Job: carry an upright linear module on two carriages that run together along a gantry's bridge.

Datum is the midpoint between the carriages, on their common front plane. Their centres are 24.25 mm above and below it. Each is 48 mm high and 54 mm wide, with four M4 threads, 10 mm deep, on a 30 mm square. The upright's profile is 40 mm wide, flat at the back, and lies on the front of your part. It has two slots at ±15 mm with M4 threads behind 1.6 mm lips, placed wherever you need them. Behind the carriages' plane, above and below them, there is 40 mm of free space for a key.

The tool face is 65 mm ahead of the profile's back and at its lowest 68 mm below the datum. It sees 188 N in any direction. One a gantry, 300 a year.

The carriage screws end up under the upright, so the upright's own screws have to come from behind, past the carriages. That gives a plate taller than the pair: 132 mm against 96.5 mm.

Eight M4 heads sink 4.5 mm into the front face, so the profile lies flat on it. Eight plain M4 holes at heights of ±53 and ±61 mm lie outside the carriages and take screws from the back. The wide middle, 53 x 96 mm, matches the carriages to within 1 mm; the ends are only as wide as the profile, 40 mm.

It is 8 mm thick, in milled 6061-T6, which leaves 3.5 mm under the sunk heads. Strength isn't critical. Straight ahead, 188 N at the lowest point pulls about 207 N on the lower end's screws, and with 18 mm of lever to the next row the stress stays under 10 MPa. Sideways is worse: 65 mm out, 188 N twists the upright with 12.2 N m. If the lower end takes all of it, the screws on one side, 35 mm from the profile's far edge, pull about 350 N. With the same 18 mm of lever, on half of the 40 mm width, that makes about 30 MPa, against a yield strength of some 240 MPa.

The part in build123d (millimetres):

```python
"""Adapter plate."""

from build123d import *

def grid(along, across):
    """The four corners of a hole pattern."""
    return [(i * along / 2, j * across / 2) for i, j in ((-1, -1), (1, -1), (1, 1), (-1, 1))]


EDGE = 0.5
CLEAR = {3: 3.4, 4: 4.5, 5: 5.5}  # ISO 273 clearance holes
SINK = {4: (8, 4.5), 5: (9.5, 5.2)}  # counterbores for ISO 4762 heads: diameter, depth
WIDTH = 40
SLOTS = (-15, 15)
CARRIAGE_W = 48
TABLE_HOLES = grid(30, 30)
BEAM_PITCH = CARRIAGE_W + 0.5
ADAPTER_L, ADAPTER_W, ADAPTER_MIDDLE, ADAPTER_T = 132, 53, 96, 8
ADAPTER_SUNK = [(y, s * BEAM_PITCH / 2 + z) for s in (-1, 1) for y, z in TABLE_HOLES]
ADAPTER_HOLES = [(y, z) for y in SLOTS for z in (-61, -53, 53, 61)]


def slab(outline, thickness):
    """A plate with both rims chamfered."""
    with BuildPart() as plate:
        extrude(outline, amount=thickness)
        chamfer(plate.faces().filter_by(Axis.Z).edges(), EDGE)
    return plate.part


with BuildSketch() as outline:
    RectangleRounded(WIDTH, ADAPTER_L, 1)
    RectangleRounded(ADAPTER_W, ADAPTER_MIDDLE, 1)
    fillet([outline.vertices().sort_by_distance(corner)[0] for corner in grid(WIDTH, ADAPTER_MIDDLE)], 5.2)
with BuildPart() as plate:
    add(slab(outline.sketch, ADAPTER_T))
    with Locations(Plane.XY.offset(ADAPTER_T)), Locations(*ADAPTER_SUNK):
        CounterBoreHole(CLEAR[4] / 2, SINK[4][0] / 2, SINK[4][1])
    with Locations(*ADAPTER_HOLES):
        Hole(CLEAR[4] / 2)

result = plate.part
```
